A transport track rests on eight adjustable supports, and its height is set on site with a level. This part sits between the track's beam and a fixed steel lug. 96 are needed a year.

Datum: the axis of the beam's screw, at the beam's underside.
- The beam's flange is 7 mm thick and lies on top. An M10 × 20 screw comes down through it.
- The lug is a vertical plate, 8 mm thick and 60 mm wide, whose near face is 14 mm in front of the datum axis. It has two upright slots for M8 × 20 screws, 36 mm apart, with their middle 22 mm below the beam.
- The stand below the lug begins 50 mm beneath the beam. The part must be able to move 4 mm up or down.
- It carries 720 N, or 1,720 N if somebody stands on the track, and mustn't slip.

Height is set by sliding the part along the slotted lug, so two M8 screws must hold it by friction. At about 15 kN each, with a friction of 0.15, they hold 4.5 kN against 1,720 N. Each needs a plain washer, 16 mm wide and 1.6 mm thick: the lug's slots are 9 mm wide, so a bare head would rest on only 20 mm² of steel and sink in at 750 MPa.

A plain block is enough. I saw 36 mm lengths from 6061 flat bar of 60 × 40 mm, then drill and tap. Aluminium is quick to cut and needs no paint.

The width equals the lug's 60 mm. The height of 36 mm leaves 14 mm above the stand, more than the 4 mm of adjustment. Of the 40 mm depth, 14 mm lie in front of the beam's screw, to meet the lug, and 26 mm behind it, to support the flange.

The M10 thread is 22 mm deep from the top; the screw uses 13 mm. The two M8 threads are 18 mm deep from the front; behind washer and lug the screws use 10.4 mm. At 18 mm either side of the middle they pass clear of the M10 hole.

The model, in build123d:

```python
"""Riser block."""

from collections import namedtuple
from build123d import *

DECK_Z = 640
CHANNEL_H = 150
RISER_W = 60
RISER_D = 40
RISER_H = 36
RISER_SCREWS = (-18, 18)
PITCH = {3: 0.5, 4: 0.7, 5: 0.8, 6: 1, 8: 1.25, 10: 1.5, 12: 1.75, 16: 2, 24: 3}
DOWN = (0, 0, -1)
BACK = (0, 1, 0)
Bore = namedtuple("Bore", "at along d depth kind blind", defaults=("drill", False))


def core_size(bore):
    """The drill that goes before the tap or the reamer."""
    return {"tap": round(bore.d - PITCH.get(bore.d, 1.5) + 0.01, 1), "ream": bore.d - (0.2 if bore.d <= 13 else 0.5), "drill": bore.d}[bore.kind]


def core_depth(bore):
    """How deep the drill's full diameter goes in a blind hole."""
    return bore.depth + {"tap": 3 * PITCH.get(bore.d, 1.5), "ream": 0.5, "drill": 0}[bore.kind]


def drill(bores):
    """Takes the holes out of the part that is being built."""
    cuts = []
    for bore in bores:
        mouth = Plane(bore.at, z_dir=bore.along)
        cuts.append(Solid.make_cylinder(bore.d / 2, bore.depth, mouth))
        if bore.blind:
            r, deep = core_size(bore) / 2, core_depth(bore)
            if deep > bore.depth:
                cuts.append(Solid.make_cylinder(r, deep - bore.depth, mouth.offset(bore.depth)))
            cuts.append(Solid.make_cone(r, 0, 0.6 * r, mouth.offset(deep)))
    add(cuts, mode=Mode.SUBTRACT)


def block(x, y, z, mode=Mode.ADD):
    """A box between two x, two y and two z."""
    with Locations((min(x), min(y), min(z))):
        Box(abs(x[1] - x[0]), abs(y[1] - y[0]), abs(z[1] - z[0]), align=Align.MIN, mode=mode)


BEAM_UNDER = DECK_Z - CHANNEL_H
RISER_SCREW_Z = BEAM_UNDER - RISER_H / 2 - 4
RISER_FACE = 14
RISER_BORES = [Bore((0, 0, 0), DOWN, 10, 22, "tap", True), *(Bore((x, -RISER_FACE, RISER_SCREW_Z - BEAM_UNDER), BACK, 8, 18, "tap", True) for x in RISER_SCREWS)]

with BuildPart() as riser:
    block((-RISER_W / 2, RISER_W / 2), (-RISER_FACE, RISER_D - RISER_FACE), (-RISER_H, 0))
    drill(RISER_BORES)

result = riser.part
```
